- Passes a wrist motor's turn from a bevel gear to a spur pinion, across a robot's wrist.
- Datum: apex of the bevel pair, measured along the shaft.
- Bevel gear: bore 11.978, its back at 34, with a 1 mm shim behind it. Its teeth push at about 18 from the apex, on a mean radius of 18.
- Ball bearings 6001 (12 x 28 x 8): 35 to 43, and 74 to 82.
- One of the two shafts also runs in a 12 x 24 x 7 lip seal, from 66 to 73.
- Spur pinion: bore 11.978, from 82 to 106, held by a DIN 6799 size 9 ring.
- Both gears take 4 x 4 x 18 keys.
- 25 N m peak, reversing; 3,690 rpm; in oil.
- 200 a year.

The bearings set 12 mm, so strength has to come from the steel. At 25 N m the bevel teeth push with about 1.46 kN, 21 mm beyond the bearing's middle. That bends the shaft with 180 MPa, and torsion adds 74. Tempered 42CrMo4 bears both.

A plain shaft without collars is enough, because the gears clamp the bearings from outside: the bevel gear through its shim, the pinion against its ring. It is turned from bar and ground, and runs from 14 to 110.

The gear seats are 12.000, which makes the gears 0.022 tight. The stretch under the bearings is 12.006, a light fit that still lets them be pressed on by hand tools. Two keyseats, 2.5 deep, are centred at 24.5 and 95. A 9 mm groove just past the pinion takes the ring, with 2.85 mm of shaft left beyond it.

CAD program (FreeCAD, mm):

```python
"""Cross shaft."""

import FreeCAD as App
import Part
from FreeCAD import Vector

LEAD_IN = 0.5
LIGHT = 0.006

KEY_4 = (4, 4, 18, 2.5)  # width, height, length, sunk
MITRE_END = 14
MITRE_KEY_AT = 24.5
CROSS_SHAFT = [(12, 35), (12 + LIGHT, 82), (12, 106), (9, 107.15), (12, 110)]  # diameter, end
CROSS_SHAFT_KEYS = [(KEY_4, 12, MITRE_KEY_AT), (KEY_4, 12, 95)]


def turned(start, steps):
    """The turned shape, with a lead-in on each end."""
    pieces = []
    begin = start
    for d, end in steps:
        pieces.append(Part.makeCylinder(d / 2, end - begin, Vector(0, 0, begin)))
        begin = end
    shaft = pieces[0].multiFuse(pieces[1:]).removeSplitter()
    rims = [e for e in shaft.Edges
            if min(abs(e.CenterOfMass.z - start), abs(e.CenterOfMass.z - begin)) < 1e-4]
    return shaft.makeChamfer(LEAD_IN, rims)


def key_shape(key, shaft, z):
    """A parallel key in its seat on the +x side of a shaft."""
    width, height, length, sunk = key
    x = shaft / 2 - sunk
    r = width / 2
    half = (length - width) / 2
    low, high = z - half, z + half
    wire = Part.Wire([
        Part.LineSegment(Vector(x, r, low), Vector(x, r, high)).toShape(),
        Part.Arc(Vector(x, r, high), Vector(x, 0, high + r), Vector(x, -r, high)).toShape(),
        Part.LineSegment(Vector(x, -r, high), Vector(x, -r, low)).toShape(),
        Part.Arc(Vector(x, -r, low), Vector(x, 0, low - r), Vector(x, r, low)).toShape(),
    ])
    return Part.Face(wire).extrude(Vector(height, 0, 0))


piece = turned(MITRE_END, CROSS_SHAFT)
for key in CROSS_SHAFT_KEYS:
    piece = piece.cut(key_shape(*key))

result = piece
Part.show(result)
```
